The rear of a small greased gear case needs a cover that also holds the swing shaft's rear bearing, under about 160 N of radial load, and an angle sensor. From the swing axis and the case's rear face, and seen from the front, the case measures 20 mm left, 29 mm right, 27 mm down and 30 mm up, with a 26.5 mm bore on the axis and M4 threads 15 mm left and 24 mm right, each at 13 mm down and 24 mm up; the 10 × 19 × 5 mm bearing starts 4 mm inside that face and its outer ring must sit tight. A magnet on the shaft ends 2 mm outside the face, the sensor is 14 mm across, 3 mm thick and reads it from 1 mm away, a flat bracket closes the outside, and 200 sets are built each year.

Bearing and sensor must both lie on the shaft's axis, so the cover locates itself by a spigot and not by its screws. The spigot is 26.46 mm across in the 26.5 mm bore and 4 mm deep. The 18.992 mm bearing seat is cut in the same set-up, and grips a full 19 mm ring by 0.008 mm. That alone does not keep the ring tight: rings run up to 0.009 mm under size, and 40 K of warming opens the aluminium by about 0.009 mm against the steel. Together they can leave it 0.009 + 0.009 - 0.008 = 0.01 mm loose. The ring is therefore set in with retaining compound, on degreased faces. The compound goes thinly on the ring's outside only, so that the surplus stays at the seat's mouth, where it is wiped off before it reaches the balls.

The plate is 6 mm thick, which follows from the sensor: magnet end at 2 mm, 1 mm of gap and 3 mm of sensor bring it flush with the outside, where the bracket lies flat. A 14 mm bore behind the bearing takes the sensor and leaves a shoulder for the outer ring. The bore has no step to keep the sensor off the magnet, so it is glued in, flush with the outside.

The cover is milled from 6061 and anodised black, with the bearing seat masked: a coat 0.01 mm thick would narrow it by about 0.01 mm, and more than double its grip. Four plain 4.5 mm holes let the screws pass into the case. The outline repeats the case's, with 1.5 mm chamfers on the corners.

The part in CadQuery (millimetres):

```python
"""Swing cover.

The origin is the middle of the 42 mm cube that stands on the gear case. From there the swing axis
lies at x = -3.95, z = -51, and the case's rear face at y = 24; +y looks out of the case, +z up.
"""

import cadquery as cq

CLEARANCE = {3: 3.4, 4: 4.5, 5: 5.5, 6: 6.6, 8: 9, 10: 10.5}  # ISO 273
BEARING = {625: (5, 8.5, 16), 685: (5, 6.9, 11), 688: (8, 10.6, 16), 6800: (10, 12.9, 19)}  # bore, inner ring, outside
BEARING_W = 5
LEAD_IN = 0.3
RUN = 0.04  # play of a running fit, off the shaft
SNUG = 0.008
TIGHT_SEAT = {number: round(sizes[2] - SNUG, 3) for number, sizes in BEARING.items()}
CUBE = 42
HALF = CUBE / 2
WORM_MODULE = 0.5
WORM_D = 10
WHEEL_TEETH = 27
WHEEL_Y = -(WORM_D + WHEEL_TEETH * WORM_MODULE) / 2
SWING_MODULE = 0.7
SWING_WORM_D = 9
SWING_TEETH = 32
SWING_ROOM_D = 26.5
SWING_X, SWING_Z = -WHEEL_Y - (SWING_WORM_D + SWING_TEETH * SWING_MODULE) / 2, -51  # from the cube's middle
CASE_X = (-24, 25)
CASE_Y = (-HALF, 24)
CASE_Z = (-78, -HALF)
CASE_COVER_T = 6
CASE_SPIGOT = 4
CASE_SCREWS = [(x, z) for x in (-19, 20) for z in (-64, -27)]
SWING_BEARINGS = (-20, 20)
ANGLE_SENSOR_D = 14

back = CASE_Y[1]
inner_face = cq.Workplane("XZ", origin=(0, back, 0))
spigot_face = cq.Workplane("XZ", origin=(0, SWING_BEARINGS[1], 0))

plate = (
    cq.Workplane("XY", origin=(CASE_X[0], back, CASE_Z[0]))
    .box(CASE_X[1] - CASE_X[0], CASE_COVER_T, CASE_Z[1] - CASE_Z[0], centered=False)
    .edges("|Y")
    .chamfer(1.5)
)

spigot = (
    inner_face.pushPoints([(SWING_X, SWING_Z)])
    .circle((SWING_ROOM_D - RUN) / 2)
    .extrude(CASE_SPIGOT)
    .faces("<Y")
    .edges()
    .chamfer(LEAD_IN)
)

result = (
    plate.union(spigot)
    .copyWorkplane(spigot_face)
    .pushPoints([(SWING_X, SWING_Z)])
    .hole(TIGHT_SEAT[6800], BEARING_W)  # the ring is set in with retaining compound
    .faces("<Y")
    .edges(cq.selectors.RadiusNthSelector(0))
    .chamfer(LEAD_IN)
    .copyWorkplane(spigot_face)
    .pushPoints([(SWING_X, SWING_Z)])
    .hole(ANGLE_SENSOR_D)
    .copyWorkplane(inner_face)
    .pushPoints(CASE_SCREWS)
    .hole(CLEARANCE[4])
)
```
